A spraying drone stands on four legs that lean outward by 20°. Design one leg. Datum: its foot end, measured along the leg.

- The foot stands in a skid fitting with a 20.2 mm bore. An M3 screw crosses it at 17.5 mm, in the plane of the lean.
- The top fits a hub socket, also 20.2 mm in bore, with its mouth at 372 mm and its floor at 450 mm. An M4 bolt crosses it at 386 mm, square to the plane of the lean.
- A slit collar, 18 mm long and centred at 256 mm, grips the leg by friction and hangs part of the tank on it: 173 N downward in a hard landing.
- In that landing the ground pushes up with 265 N on the skid's axis, 11.5 mm below the foot.
- Mud, rain and pesticides. Light weight matters.
- Quantity: 2,400 a year.

The ground's push bends the leg most at the socket's mouth. The lever is (372 + 11.5) x sin 20° = 131 mm, so the moment is 35 N m.

A drawn 6061-T6 tube, 20 mm outside with a 1.5 mm wall, has a section modulus of 375 mm³ and sees 93 MPa. That leaves a factor of nearly three to yield for landings that are worse or uneven. Carbon tube would be lighter, but dearer, and a collar's pinch can crush it.

The tube is sawn to 450 mm and gets two cross holes in a jig, 4.5 mm at the top and 3.4 mm at the foot. The top hole runs square to the lean, so it comes out at the sides of the tube, where bending stress is near zero. The lower one lies in the plane of the lean, but the moment there is small.

There is no hole at the collar, which needs a plain round surface. Black anodising covers the tube inside and out.

The model, in FreeCAD:

```python
"""Leg."""

import math
import FreeCAD as App
import Part
from FreeCAD import Vector

ARM_Z = 490  # arm axes and shell seam above the floor
CLEAR = {3: 3.4, 4: 4.5, 5: 5.5, 6: 6.6}
PLATE_T, PLATE_Z = 2, 24  # PLATE_Z: the plates' inner faces
GEAR_WALL = 1.5
FOAM_D = 34
SKID_Z = FOAM_D / 2
LEG_D = 20
LEG_LEAN = 20
COS_LEAN = math.cos(math.radians(LEG_LEAN))
LEG_SPAN = (ARM_Z - PLATE_Z - PLATE_T - SKID_Z) / COS_LEAN  # skid axis to the lower plate, along the leg
SOCKET_SEAT = 14
SOCKET_BOLT = 78
TEE_FLOOR = 11.5
TEE_SCREW_Z = 29
LEG_L = LEG_SPAN - SOCKET_SEAT - TEE_FLOOR

bolt_hole = Part.makeCylinder(CLEAR[4] / 2, LEG_D + 3,
                              Vector(0, -LEG_D / 2 - 1.5, LEG_SPAN - SOCKET_BOLT - TEE_FLOOR),
                              Vector(0, 1, 0))
screw_hole = Part.makeCylinder(CLEAR[3] / 2, LEG_D + 3,
                               Vector(LEG_D / 2 + 1.5, 0, TEE_SCREW_Z - TEE_FLOOR),
                               Vector(-1, 0, 0))

tube = Part.makeCylinder(LEG_D / 2, LEG_L)
tube = tube.cut(Part.makeCylinder(LEG_D / 2 - GEAR_WALL, LEG_L))
tube = tube.cut(bolt_hole).cut(screw_hole)

result = tube
Part.show(result)
```
